This is the vehicle-side plate of a mecanum wheel for a toy. Two go in each product, so 120,000 a year. Datum: the wheel's axis and middle plane; z points toward the vehicle, in mm.

Ten rollers stand 36° apart, their middles at radius 43 on z = 0, tilted 45° so that, seen from the vehicle, they run anticlockwise as z rises. Each is 18 across in the middle and 13.8 at its ends, on a core 40 long. It turns on a loose steel pin, 2 × 48, and you hold one end of every pin. The far plate holds the other ends. It reaches you with five posts, 4.8 across, at radius 15, the first in line with a roller, whose tips lie at z = 1.2.

The drive shaft enters from z = 20.5 to 10.5 as a hexagon, 9.2 across flats, with a screw hole in its end. It brings 0.13 N m. A hard landing puts 44 N on one roller. The leg's face is at z = 22.8, and a boss on it, 16 across, reaches z = 21. The wheel rolls on radius 52, so stay inside 51.

Ten slanted pins must be trapped without ten fasteners. Each pin end lies in a pocket open toward the middle plane, so the pins are simply laid in, and the far plate shuts them in. The pockets are 2.08 mm wide at their narrowest, for a 2 mm pin. Between the rollers the rim rises into ten scalloped teeth that back the pockets and stay within radius 50.

I mould it in ABS, parted under the teeth at z = 12.5. A drum of 31.4 mm radius with a wall of 1 to 1.4 mm runs from the middle plane to the outer face, and a 1.4 mm web closes it. Together they carry a landing load from rim to hub.

The hub is a boss about 15 mm across with a hexagon socket 10 mm deep and 0.1 mm wider than the shaft. Its floor takes the axle screw's head from the other side. Five bosses of 8 mm, sunk for screw heads, receive the posts. Ten hexagon holes with raised rims decorate the face.

The part in build123d (millimetres):

```python
"""Wheel inner A."""

from functools import cache
from math import cos, pi, radians, sin, tan
from build123d import *

def polar(radius, angle, about=(0, 0)):
    return about[0] + radius * cos(radians(angle)), about[1] + radius * sin(radians(angle))


WALL = 1.25
ETCH = 0.35
DRAFT = 1.0
FINE_DRAFT = 0.6
CORNER = 0.6  # radius at the foot of the walls, ribs and bosses inside a shell: half a wall
PILOT = 2.05
CLEAR = 2.9
POST, WELL, WELL_BOSS, WELL_FLOOR, NEST = 4.8, 5.5, 8.0, 2.0, 1.2  # a post nests in the end of the well that is screwed to it
WHEEL_R = 52
WHEEL_X = 128
WHEEL_HALF = 21.5
ROLLERS = 10
ROLLER_R = 9
ROLLER_END_R = 6.9
ROLLER_ANGLE = 45
ROLLER_AT = WHEEL_R - ROLLER_R
CORE_HALF = 20
ROLLER_PIN_LENGTH = 48
PLATE_SPLIT, PLATE_FACE_R, RIM_R, WEB_Z, SPOKES, WHEEL_SCREW_R = 12.5, 39, 31.4, (14, 15.4), 5, 15
RIM_HOLE, RIM_HOLE_AT = 3.8, (RIM_R + 4.6, 0)
TOOTH = [(32, 3, PLATE_SPLIT), (42, 7.5, PLATE_SPLIT), (47, 16, PLATE_SPLIT), (44, 23, PLATE_SPLIT), (31, 29, PLATE_SPLIT), (23, 21, PLATE_SPLIT),
         (46, 16.5, 19), (43.5, 20.5, 18.6), (32, 5, WHEEL_HALF), (38, 8.5, WHEEL_HALF), (41, 16, WHEEL_HALF), (31, 23.5, WHEEL_HALF), (25, 19, WHEEL_HALF)]
HEXAGON = 9.2
HEXAGON_X = (107.5, 117.5)


def point(axis, station, u, v):
    """A point at a station along an axis; u and v are the two other coordinates, in the order x, y, z."""
    return Vector({"x": (station, u, v), "y": (u, station, v), "z": (u, v, station)}[axis])


def oblong(u0, u1, v0, v1, about=(0, 0)):
    return [(about[0] + u, about[1] + v) for u, v in ((u0, v0), (u1, v0), (u1, v1), (u0, v1))]


def hexagon(flats, about=(0, 0)):
    return [polar(flats / 2 / cos(pi / 6), 60 * k, about) for k in range(6)]


def grown(outline, by):
    """A polygon with every side moved outward."""
    turn = 1 if sum(a[0] * b[1] - a[1] * b[0] for a, b in zip(outline, outline[1:] + outline[:1])) > 0 else -1
    corners = []
    for a, b, c in zip(outline[-1:] + outline[:-1], outline, outline[1:] + outline[:1]):
        m, n = Vector(b[1] - a[1], a[0] - b[0]).normalized(), Vector(c[1] - b[1], b[0] - c[0]).normalized()
        out = (m + n) * (turn * by / (1 + m.dot(n)))
        corners.append((b[0] + out.X, b[1] + out.Y))
    return corners


def gain(length, draft=FINE_DRAFT):
    return abs(length) * tan(radians(draft))


def lofted(axis, *sections):
    """Flat faces through (station, outline) sections whose sides are parallel."""
    rings = [[point(axis, station, *p) for p in outline] for station, outline in sections]
    sides = [(near[k - 1], near[k], far[k], far[k - 1]) for near, far in zip(rings, rings[1:]) for k in range(len(near))]
    return Solid(Shell([Face(Wire.make_polygon(corners)) for corners in (rings[0], rings[-1], *sides)])).fix()


def tapered(axis, outline, small, big, draft=FINE_DRAFT):
    """A drafted extrusion: the outline lies at station small and grows toward station big."""
    return lofted(axis, (small, outline), (big, grown(outline, gain(big - small, draft))))


def straight(axis, outline, start, end):
    return tapered(axis, outline, start, end, 0)


def peg(axis, centre, d, small, big, draft=FINE_DRAFT):
    """A boss or cored hole: d across at station small, growing toward station big."""
    plane, length = Plane(point(axis, small, *centre), z_dir=point(axis, big - small, 0, 0)), abs(big - small)
    return Solid.make_cone(d / 2, d / 2 + gain(length, draft), length, plane) if draft else Solid.make_cylinder(d / 2, length, plane)


def rod(axis, centre, d, start, end):
    return peg(axis, centre, d, start, end, 0)


def turned(axis, profile, centre=(0, 0)):
    """A body of revolution from (station, radius) corners."""
    section = Face(Wire.make_polygon([point(axis, s, centre[0], centre[1] + r) for s, r in profile]))
    return Solid.revolve(section, 360, Axis(point(axis, 0, *centre), point(axis, 1, 0, 0)))


def around(count, *bodies, axis=Axis.Z, start=0):
    return [body.rotate(axis, start + 360 * k / count) for k in range(count) for body in bodies]


def joined(*bodies):
    return bodies[0].fuse(*bodies[1:]).clean() if bodies[1:] else bodies[0]


def feet(body, axis, *floors):
    """The inside corners in which walls, ribs and bosses stand on the floors at those stations; not those of low steps or of pilot holes."""
    along, sides, corners = point(axis, 1, 0, 0), {}, ShapeList()
    for face in body.faces():
        for edge in face.edges():
            sides.setdefault(edge, []).append((face, edge))
    for (a, edge), (b, _) in (pair for pair in sides.values() if len(pair) == 2):
        if any(all(abs((edge @ t).dot(along) - floor) < 0.001 for t in (0, 0.3, 0.7)) for floor in floors):
            hollow = a.normal_at(edge @ 0.5).cross(b.normal_at(edge @ 0.5)).dot(edge % 0.5) < -0.7
            tall = max(face.bounding_box().size.dot(along) for face in (a, b)) > 2
            if hollow and tall and not (edge.is_closed and edge.length < pi * PILOT):
                corners.append(edge)
    return corners


def round_feet(body, axis, *floors):
    """The feet of the round bosses and drums that stand free."""
    return feet(body, axis, *floors).filter_by(lambda edge: edge.is_closed)


def well_boss(axis, centre, joint, root):
    """The boss round a screw well; a post meets it at the station joint."""
    return peg(axis, centre, WELL_BOSS, joint - (NEST if root > joint else -NEST), root)


def well_hole(axis, centre, joint, mouth):
    way, floor = (1, joint + WELL_FLOOR) if mouth > joint else (-1, joint - WELL_FLOOR)
    nest = [(joint - way * 2, 0), (joint - way * 2, POST / 2 + 0.25), (joint, POST / 2 + 0.1), (joint, CLEAR / 2)]
    return turned(axis, [*nest, (floor, CLEAR / 2), (floor, WELL / 2), (mouth, WELL / 2 + gain(mouth - floor)), (mouth, 0)], centre)


@cache
def plate_body(inset=0.0):
    tooth = ConvexPolyhedron(TOOTH, mode=Mode.PRIVATE).solid()
    for face in tooth.faces() if inset else []:
        if face.normal_at().Z > -0.9:
            tooth = tooth.split(Plane(face).offset(-inset), Keep.BOTTOM)
    dish = turned("z", [(PLATE_SPLIT, 0), (PLATE_SPLIT, PLATE_FACE_R + 1.5 - inset), (WHEEL_HALF - inset, PLATE_FACE_R - inset), (WHEEL_HALF - inset, 0)])
    return joined(dish, *around(ROLLERS, tooth))


def roller_notch():
    """Room for a roller's end in a plate, up to its thrust face, and the pocket that takes its pin from the side."""
    corner = lambda s, w: polar(w, ROLLER_ANGLE + 90, polar(s, ROLLER_ANGLE))  # along and across the roller
    seat, end = CORE_HALF + 0.2, ROLLER_PIN_LENGTH / 2 + 0.1
    notch = straight("x", [corner(seat, ROLLER_END_R + 0.2), corner(6, ROLLER_R + 0.6), corner(seat, -6)], ROLLER_AT - 8.6, WHEEL_R + 2)
    foot = corner(end, -1.05)
    outline = [corner(seat - 3, 1.05), corner(end, 1.05), foot, (foot[0] + 0.1, 10), (corner(seat - 3, 1.05)[0], 10)]
    pocket = straight("x", outline, ROLLER_AT - 3, ROLLER_AT + 3).intersect(tapered("z", oblong(ROLLER_AT - 1.02, ROLLER_AT + 1.02, 0, 25), 19, 9, DRAFT))
    return joined(notch, pocket.solid())


@cache
def plate_rim():
    """What the inner and the outer plate share: scalloped rim, pin lugs, drum and web."""
    lug = tapered("z", oblong(ROLLER_AT - 3.2, WHEEL_R, 12, 20.4), PLATE_SPLIT, WHEEL_HALF, DRAFT)
    drum = turned("z", [(0, RIM_R - 1.3), (0, RIM_R - 0.25), (WHEEL_HALF - WALL, RIM_R), (WHEEL_HALF + 0.5, RIM_R), (WHEEL_HALF + 0.5, RIM_R - 1.3),
                        (WEB_Z[1], RIM_R - 1.5), (WEB_Z[1], 0), (WEB_Z[0], 0), (WEB_Z[0], RIM_R - 1.5)])
    with BuildPart() as room:
        add(plate_body(WALL))
        add(around(ROLLERS, lug), mode=Mode.SUBTRACT)
    with BuildPart() as plate:
        add(plate_body())
        add([room.part, rod("z", (0, 0), 2 * RIM_R - 1, 0, WHEEL_HALF)], mode=Mode.SUBTRACT)
        add(around(ROLLERS, roller_notch()), mode=Mode.SUBTRACT)
        add(drum)
        fillet(round_feet(plate.part, "z", WEB_Z[0], WHEEL_HALF - WALL), CORNER)
        add(around(ROLLERS, straight("z", hexagon(RIM_HOLE + 1.6, RIM_HOLE_AT), WHEEL_HALF - 0.5, WHEEL_HALF + ETCH), start=24))
        add(around(ROLLERS, straight("z", hexagon(RIM_HOLE, RIM_HOLE_AT), PLATE_SPLIT, WHEEL_HALF + 1), start=24), mode=Mode.SUBTRACT)  # ring of holes, each with a rim
    return plate.part


@cache
def make_wheel_inner_a():
    mouth, floor = (WHEEL_X - x for x in HEXAGON_X)
    with BuildPart() as plate:
        add(plate_rim())
        add([peg("z", (0, 0), HEXAGON + 5.6, mouth, WEB_Z[0] + 1), peg("z", (0, 0), HEXAGON + 5.6, floor - WELL_FLOOR, WEB_Z[0] + 1)])
        add(around(SPOKES, well_boss("z", (WHEEL_SCREW_R, 0), NEST, WEB_Z[0] + 1)))
        fillet(round_feet(plate.part, "z", *WEB_Z), CORNER)
        add(around(SPOKES, well_hole("z", (WHEEL_SCREW_R, 0), NEST, WEB_Z[1] + 1)), mode=Mode.SUBTRACT)
        add([tapered("z", hexagon(HEXAGON + 0.1), floor, mouth + 1), rod("z", (0, 0), CLEAR, 0, mouth)], mode=Mode.SUBTRACT)
    return plate.part


result = make_wheel_inner_a()
```
